Between sprocket and idler, the upper run of a robot's rubber track would sag on to a fixed rail, so it needs something to slide on. The rail is an aluminium angle 520 mm long with a flat top leg 50 mm wide and 5 mm thick, tapped M5 on a line 34 mm from its back, at 40, 260 and 480 mm from one end. Measured from the same back, the band's flat inner face begins at 15 mm, and its drive lugs, which hang 12 mm down, begin at 52 mm; the band runs 6 mm above the leg. It passes at up to 0.9 m/s with about 3 kg resting here, wet, dry or gritty. Each machine has two, so 80 a year, and users replace them.

Rubber must slide here without grease and with grit about. HDPE is slippery, takes up no water and is cheap to replace. At 80 a year it is routed from 6 mm sheet, which fills the gap between leg and band with no further machining.

The strip is 30 mm wide. Centred on the screw line it covers 19 to 49 mm from the rail's back, so it stays on the leg, 4 mm inside the band's edge and 3 mm clear of the lugs. It runs the rail's full 520 mm, and its corners are rounded by 6 mm so that they don't catch the band. That rounds them in plan only and would leave a square top edge across each end, where the band runs on. The top edge is therefore rounded too, by 2 mm all round, which leaves a flat 26 mm wide for the band.

Three M5 countersunk screws hold it. Heads set flush would leave it no depth to wear before steel rubs the band, so the countersinks go 1.5 mm deeper, to 14.2 mm across, which leaves about 1.6 mm of plastic under each head. The strip is due for change as soon as it has worn down to the heads. In hot sun it also wants to grow by about 1 mm between screws, and if they held it fast over 220 mm, it could bow up by about 6 mm and lift the band. The two end holes are therefore countersunk slots, 3 mm longer than wide along the strip, which gives 1.5 mm either way. Their screws are only just nipped up, and set in thread locker so that they don't work loose; the middle hole is round and keeps the strip in place.

CAD program (CadQuery, mm):

```python
"""Wear strip. x runs from one end, y = 0 is the screw line, 34 from the rail's back, and z = 0 is the face on the leg."""

import cadquery as cq

CLEAR = {3: 3.4, 4: 4.5, 5: 5.5, 6: 6.6, 8: 9, 10: 11, 12: 13.5}
RAIL_L = 520
RAIL_SCREWS = (40, 260, 480)
STRIP_T = 6
WEAR = 1.5  # from the sliding face down to the screw heads
SLOT_PLAY = 3  # the end holes' extra length, for growth in the sun
EDGE_R = 2

top = cq.Workplane("XY", origin=(0, 0, STRIP_T))

strip = (
    cq.Workplane("XY")
    .box(RAIL_L, 30, STRIP_T, centered=(False, True, False))
    .edges("|Z")
    .fillet(6)
    .faces(">Z")
    .edges()
    .fillet(EDGE_R)  # the band runs on over it
)

# slots for the end screws
strip = (
    strip.copyWorkplane(top)
    .pushPoints([(x, 0) for x in RAIL_SCREWS[::2]])
    .slot2D(CLEAR[5] + SLOT_PLAY, CLEAR[5])
    .cutThruAll()
)
strip = (
    strip.faces(">Z")
    .edges(cq.selectors.BoxSelector((30, -5, STRIP_T - 1), (RAIL_L - 30, 5, STRIP_T + 1)))
    .chamfer(1.12 * 5 + WEAR - CLEAR[5] / 2)  # their countersinks
)

# Hole for an ISO 10642 countersunk screw, whose head lies below the face.
strip = (
    strip.copyWorkplane(top)
    .pushPoints([(RAIL_SCREWS[1], 0)])
    .cskHole(CLEAR[5], 2 * (1.12 * 5 + WEAR), 90)
)

result = strip
```
